- One of two pins on which a saw's tipping table turns through 85 degrees, a few times an hour.
- Fork: two lugs, each 20 thick with a 40 H7 bore, 71 over their outer faces. They are welded, so that size may vary by about half a millimetre.
- Between them turns a bronze bush, 40 bore and 30 long, fixed in the table.
- Load square to the pin: 24 kN at the start of a loaded lift, and 45 kN if the hydraulics reach their relief pressure.
- It must go in from one side and come out again for service.
- Water and stone slurry run over it.
- 240 a year.

At 45 kN the pin bends between the lugs. The lugs' centres lie 25.5 from the middle, and the bush spreads the load over 30, so the moment is 22.5 x (25.5 - 7.5) = 405 N m. On a 40 mm round that is 64 MPa, low for C45. The bush sees 45,000 / (40 x 30) = 38 MPa at worst and 20 in a normal lift.

I turn it in one piece: a head 48 in diameter and 5 thick, then a shank 78 long. The shank is 39.94, which slides in by hand and still turns freely in the bush.

A groove for a standard 40 mm circlip starts 71.6 from the head. The 0.6 beyond the fork's nominal width takes up the welding error. Removing the circlip frees the pin. The ends are chamfered 0.8 for entry, and the steel is zinc plated against the water.

Without grease, slurry would get into the bush and grind both bush and zinc away. So the head is tapped for an M6 grease nipple, a 5 mm hole runs from there along the axis, and a 4 mm hole crosses it 35.5 from the head, at the bush's middle. It goes right through, because the pin can turn in its lugs and the load could shut a single mouth. The cross hole raises the bending stress beside it to about 3 x 64 = 192 MPa at worst, still below C45's yield of some 300.

The part in CadQuery (millimetres):

```python
"""Hinge pin."""

import cadquery as cq

CIRCLIP = {25: (23.9, 1.2, 3), 35: (33, 1.5, 3.9), 40: (37.5, 1.75, 4.4)}  # DIN 471: groove, thickness, width
LEAD_IN = 0.8
RUNNING = 0.06
WELD_PLAY = 0.6  # beside a face that welding places
HINGE_D = 40
FORK_GRIP = 71
NIPPLE = (6, 8)  # M6 thread in the head: diameter, depth
GREASE_HOLE, GREASE_CROSS = 5, 4  # along the axis, and right across at the bush's middle


def pin_profile(d, grip):
    """A headed pin; z = 0 is under its head."""
    r, head, tip = (d - RUNNING) / 2, d / 2 + 4, grip + 7
    return [
        (0, -5),
        (head - LEAD_IN, -5),
        (head, LEAD_IN - 5),
        (head, 0),
        (r, 0),
        (r, tip - LEAD_IN),
        (r - LEAD_IN, tip),
        (0, tip),
    ]


def pin_groove(d, grip):
    """The circlip's groove: diameter, from, to."""
    return CIRCLIP[d][0], grip + WELD_PLAY, grip + WELD_PLAY + CIRCLIP[d][1] + 0.1


d = HINGE_D
grip = FORK_GRIP

pin = cq.Workplane("XZ").polyline(pin_profile(d, grip)).close().revolve(360, (0, 0), (0, 1))

floor, start, end = pin_groove(d, grip)
groove = cq.Workplane("XY", origin=(0, 0, start)).circle(d / 2 + 1).circle(floor / 2).extrude(end - start)

head_face = cq.Workplane("XY", origin=(0, 0, -5))
grease_hole = head_face.circle(GREASE_HOLE / 2).extrude(5 + grip / 2 + GREASE_CROSS)
nipple = head_face.circle(NIPPLE[0] / 2).extrude(NIPPLE[1])
grease_cross = cq.Workplane("YZ", origin=(0, 0, grip / 2)).circle(GREASE_CROSS / 2).extrude(d / 2, both=True)

result = pin.cut(groove).cut(grease_hole).cut(nipple).cut(grease_cross)
```
